Please design the window over a 1 W white LED. One sits in the roof of a drone as a beacon, one in its belly as a landing light, so we need 30,000 a year.

The seat is a round bore of 13.05 mm, 3 mm deep from the outer skin, with a shoulder that leaves a 10.4 mm opening. The LED is on the axis; its board lies 1.3 mm below the shoulder. The beacon must be seen from the side as well as from above, so light has to leave above the skin.

Rain and grit reach it, it gets knocked in the transport case, and the lamp warms it in air of up to 40 °C. It is bonded in and never removed.

Light must leave sideways too, so the window is a dome that stands 4.8 mm above the skin. For the beacon, height alone isn't enough: the LED's board lies 4.3 mm below the skin, and through a clear dome its direct light leaves no flatter than about 40° above the skin. So the 15,000 windows a year for the roof are moulded in light-diffusing polycarbonate: the whole 4.8 mm of dome glows and shows from the side, at the cost of some light. The 15,000 for the belly are clear, because the landing light has to reach the ground. One mould makes both, and the milky ones are easily told from the clear ones at assembly. Polycarbonate takes knocks and the lamp's warmth better than acrylic. Moulding gives polished faces inside and out without later work.

The flange is 13 mm across in a 13.05 mm bore, which centres it and leaves a thin film for the adhesive. It rests on the shoulder over a ring about 1.3 mm wide.

Inside, a 7.8 mm hollow rises over the LED and ends in a dome of its own. The two domes run nearly parallel, 1.1 mm apart at the side and 1.4 mm at the top, so the window spreads the light rather than focusing it.

The gate needs a place where its stub can't foul the bore. A flat 0.25 mm deep on the flange gives it one. The mould parts under the flange, away from the optical faces.

The part in FreeCAD (millimetres):

```python
"""Beacon lens. z = 0 lies on the seat's shoulder and Z points out of the drone, so the outer skin is at z = SEAT_DEPTH."""

import math
import FreeCAD as App
import Part
from FreeCAD import Vector

DRAFT = 1
SEAT_DEPTH = 3


def rise(angle):
    return math.tan(math.radians(angle))


def rect(x0, x1, y0, y1, z=0, inset=0):
    """A closed rectangular wire at height z, moved inward by inset."""
    x0, x1, y0, y1 = x0 + inset, x1 - inset, y0 + inset, y1 - inset
    return Part.makePolygon([Vector(x0, y0, z), Vector(x1, y0, z), Vector(x1, y1, z), Vector(x0, y1, z), Vector(x0, y0, z)])


def polyline(*points):
    """Straight edges through points (x, z)."""
    return Part.makePolygon([Vector(x, 0, z) for x, z in points]).Edges


def radius_arc(start, end, radius):
    """The short arc between two points (x, z); it bulges to the left of its way if radius is positive, else to the right."""
    a, b = Vector(start[0], 0, start[1]), Vector(end[0], 0, end[1])
    chord = b - a
    sagitta = abs(radius) - math.sqrt(radius ** 2 - (chord.Length / 2) ** 2)
    left = Vector(-chord.z, 0, chord.x).normalize()
    middle = (a + b) * 0.5 + left * math.copysign(sagitta, radius)
    return Part.Arc(a, middle, b).toShape()


# Light-diffusing polycarbonate for the roof, clear for the belly
edges = polyline((4.9, SEAT_DEPTH + 0.4), (6.45, SEAT_DEPTH + 0.4), (6.5, 0), (3.9, 0), (3.8, SEAT_DEPTH))
edges.append(radius_arc((3.8, SEAT_DEPTH), (0.5, SEAT_DEPTH + 3.4), -3.85))
edges += polyline((0.5, SEAT_DEPTH + 3.4), (0, SEAT_DEPTH + 3.4), (0, SEAT_DEPTH + 4.8), (0.5, SEAT_DEPTH + 4.8))
edges.append(radius_arc((0.5, SEAT_DEPTH + 4.8), (4.9, SEAT_DEPTH + 0.4), 4.95))
lens = Part.Face(Part.Wire(edges)).revolve(Vector(0, 0, 0), Vector(0, 0, 1), 360)

# a flat for the gate
height = SEAT_DEPTH + 1
gate = Part.makeLoft([rect(6.25, 8, -3, 3), rect(6.25, 8, -3, 3, height, -height * rise(DRAFT))], True, True)
lens = lens.cut(gate)

result = lens
Part.show(result)
```
